Each end of a delivery robot is wrapped by a black plastic band, and a dark window continues it along each flank. This trim runs round the band's foot and covers the two upright seams where band and windows meet. The band's face is 583.2 mm wide between straight flanks, with 66.6 mm corners and an end bowed to a 716.6 radius; the seams lie on the flanks, 118.6 behind the foremost point. Heights count from the body shell's upper edge, which stands 3.4 outside the band: openings for cameras and lamps begin at 20, and a rim's skirt, 4.4 outside the band, ends at 69. The trim meets sun, rain and knocks, and nothing may catch on it. Make 120 a year.

The trim follows a long, gently curved wall, and a mould of that size is not worth 120 pieces. I cut a flat strip from 3 mm ASA and bend it hot over a form. ASA stands sunlight and expands much like the plastics behind it.

At 3 mm thick, the trim stays 0.4 mm inside the body shell's skin, so nothing catches on it from below, and 1.4 mm clear of the rim's skirt.

The ledge starts 0.5 above the shell's edge and ends at 17, which leaves 3 mm to the lowest opening. At each end it turns up into a 12 mm wide upright, centred on the seam, so that 6 mm bonds to each side. The uprights reach 71, so their tops hide 2 mm behind the skirt and show no cut end.

The model, in CadQuery:

```python
"""Bezel. The raised ledge round each end of the band, with an upright at each of its ends.

Drawn in its place at the robot's front end, which is -y. z counts up from the ground; the body shell's upper edge lies at z = 592.
"""

import cadquery as cq

WALL = 3                            # formed shells and band
SIDES = (1, -1)
BODY_W, BODY_L, END_R, CORNER_R = 590, 712, 720, 70
BAND_Z = 592
RIM_Z = 661
RIM_TOP = 682
BAND_INSET = 3.4
BEZEL_Y, BEZEL_END, BEZEL_TOP = 228, 12, 609


def block(xs, ys, zs):
    size = [abs(b - a) for a, b in (xs, ys, zs)]
    return cq.Workplane("XY").box(*size, centered=False).translate((min(xs), min(ys), min(zs)))


def plan(inset, z0, z1):
    """The outline seen from above: straight flanks, bowed ends and round corners."""
    base = cq.Workplane("XY", origin=(0, 0, z0))
    body = base.rect(BODY_W - 2 * inset, 2 * BODY_L).extrude(z1 - z0)
    for sy in SIDES:
        bow = (
            cq.Workplane("XY", origin=(0, sy * (BODY_L / 2 - END_R), z0))
            .circle(END_R - inset)
            .extrude(z1 - z0)
        )
        body = body.intersect(bow)
    return body.edges("|Z").fillet(CORNER_R - inset)


def wrap(inset, y_end, z0, z1):
    """A strip that wraps the front end and both its corners."""
    return (
        plan(inset, z0, z1)
        .cut(plan(inset + WALL, z0, z1))
        .cut(block((-BODY_W, BODY_W), (-y_end, BODY_L - y_end), (z0, z1)))
    )


result = wrap(BAND_INSET - WALL, BEZEL_Y, BAND_Z + 0.5, RIM_Z + 2).cut(
    block((-BODY_W, BODY_W), (-BODY_L, -BEZEL_Y - BEZEL_END), (BEZEL_TOP, RIM_TOP))
)
```
